- Job: in a rotary tablet press, lift the lower punches 22 mm so that each tablet leaves its die. Tips must end level with the die table within 0.1 mm.
- Datum: turret axis and top of the cam plate. Angles run the way the turret turns, up to 110 rpm.
- Punch axes run on radius 185. Heads are 31.6 mm across; their ends ride at 24.4 before 140°, and at 46.4 from 190° on.
- Heads arrive from a pressure roll of radius 120. Its axis is radial, at 115°, and 79.6 below the datum at its highest setting.
- The next cam begins at 228°, at height 46.4.
- Punches are changed through a 33 mm hole in the cam plate at 204°, radius 185. A 32.8 mm plug closes it, its top at 46.4.
- A 0.5 mm shim lies underneath for setting the height.
- The cam plate has 9 mm holes for M8 screws from below, on radius 185 at 156°, 188° and 220°.
- Oiled; 40 a year.

The part must lift hard punch heads smoothly, start close to a roll and let punches out through its own track.

It is milled from a block of 42CrMo4, underside first, then nitrided against the sliding heads and ground to height on its dwell. The track is 34.5 mm wide, so it carries the whole 31.6 mm head. The rise is a harmonic curve over 50°, about 161 mm of path, and climbs at about 12° at its steepest under the punch axes.

Toward the roll, the underside is hollowed to radius 122 round the roll's axis. The track reaches over the roll as a nose, 2 mm thick at its tip and 2 mm clear of the roll's highest setting.

The 33 mm loading hole would leave walls of only 0.5 and 1 mm in the track. A 48 mm boss round it makes them 7.5 mm, blended in with 12 mm radii. Three M8 threads from below hold the cam, so no screw head interrupts the track.

CAD program (FreeCAD, mm):

```python
"""Ejection cam. A fixed length of the lower track. Toward the main roll it ends in a nose that reaches over it."""

import FreeCAD as App
import Part
from FreeCAD import Vector
from math import cos, hypot, pi, radians, sin, sqrt


def polar(r, angle, z=0):
    return Vector(r * cos(radians(angle)), r * sin(radians(angle)), z)


ORIGIN = Vector(0, 0, 0)
Z = Vector(0, 0, 1)
TABLE_Z = 1190
PITCH_R = 185
PUNCH_L = 133.6
MAIN_AT = 115
PENETRATION = 5
OVERFILL = 22
THICKNESS_RANGE = (1, 8)
ROLL_R = 120
CLOSED_ROLL_Z = TABLE_Z - PENETRATION - PUNCH_L - ROLL_R  # a lower roll with the tips touching
CAM_Z = 1010
TRACK_R = (168, 202.5)
TRACK_H = TABLE_Z - OVERFILL - PUNCH_L - CAM_Z
EJECT_RAMP = (140, 190)
EJECTION_CAM = (130, 227.8)
NOSE = 2  # over the lower roll the rails end so thick, and so far clear of its highest setting
EJECTION_SHIM = 0.5
LOADING_AT = polar(PITCH_R, 204)
LOADING_D = 33
CAM_SCREWS = [polar(PITCH_R, a) for a in (156, 188, 220)]
PITCH = 1.25
CORE = 6.8


def tapped(d, depth, at):
    """Blind threads from the underside, with the core hole two pitches deeper."""
    thread = Part.makeCylinder(d / 2, depth, at)
    core = Part.makeCylinder(CORE / 2, depth + 2 * PITCH, at)
    return [thread, core]


def ring(inside, outside, start, end, span):
    sector = Part.makeCylinder(outside / 2, end - start, Vector(0, 0, start), Z, span[1] - span[0])
    bore = Part.makeCylinder(inside / 2, end - start, Vector(0, 0, start))
    return sector.cut(bore).rotated(ORIGIN, Z, span[0])


def cam_sweep(section, height, span):
    """Carries a (radius, z) section round the turret axis, raised by height(angle)."""
    count = round((span[1] - span[0]) / 2)
    angles = [span[0] + (span[1] - span[0]) * k / count for k in range(count + 1)]
    wires = [Part.makePolygon([polar(r, a, z + height(a)) for r, z in section], True) for a in angles]
    return Part.makeLoft(wires, True, False, False, 8)


def ramp(angle, span):
    """A harmonic rise from 0 to 1 over a span of turret angles."""
    return (1 - cos(pi * min(max((angle - span[0]) / (span[1] - span[0]), 0), 1))) / 2


def track_height(angle):
    """The fixed lower track over the cam plate."""
    return TRACK_H + OVERFILL * ramp(angle, EJECT_RAMP)


def nose(least):
    """How far from a lower roll's centre the rails end: near enough that a loose punch keeps its tip in the die at the roll's lowest setting."""
    return round(sqrt((ROLL_R + NOSE) ** 2 - (CAM_Z + TRACK_H - NOSE - CLOSED_ROLL_Z + least) ** 2))


span = EJECTION_CAM
inner, outer = TRACK_R
low = (span[0] - 2, EJECT_RAMP[0])

# the track, low toward the roll and rising over the ramp
cam = ring(2 * inner, 2 * outer, EJECTION_SHIM, TRACK_H + OVERFILL, span)
cam = cam.cut(ring(2 * inner - 4, 2 * outer + 4, TRACK_H, TRACK_H + 30, low))
cam = cam.cut(cam_sweep([(inner - 2, 0), (outer + 2, 0), (outer + 2, 30), (inner - 2, 30)], track_height, EJECT_RAMP))

# the nose over the main roll
least = THICKNESS_RANGE[0]
reach = nose(least)
roll = Part.makeCylinder(ROLL_R + NOSE, 100, Vector(120, 0, CLOSED_ROLL_Z - least - CAM_Z), Vector(1, 0, 0))
cam = cam.cut(roll.rotated(ORIGIN, Z, MAIN_AT))
pocket = Part.makeBox(100, 2 * reach, 60, Vector(PITCH_R - 50, -reach, 0))
cam = cam.cut(pocket.rotated(ORIGIN, Z, MAIN_AT))

for at in CAM_SCREWS:
    for hole in tapped(8, 14, at):
        cam = cam.cut(hole)

# the lower punches go in and out through a plugged hole in its dwell
boss = Part.makeCylinder((LOADING_D + 15) / 2, TRACK_H + OVERFILL - EJECTION_SHIM, LOADING_AT + Vector(0, 0, EJECTION_SHIM))
cam = cam.fuse(boss).removeSplitter()
corners = []
for e in cam.Edges:
    c = e.CenterOfMass
    if (e.BoundBox.ZLength > TRACK_H
            and hypot(c.x - LOADING_AT.x, c.y - LOADING_AT.y) < LOADING_D
            and round(hypot(c.x, c.y), 1) in TRACK_R):
        corners.append(e)
cam = cam.makeFillet(12, corners)
cam = cam.cut(Part.makeCylinder(LOADING_D / 2, TRACK_H + OVERFILL, LOADING_AT))

result = cam
Part.show(result)
```
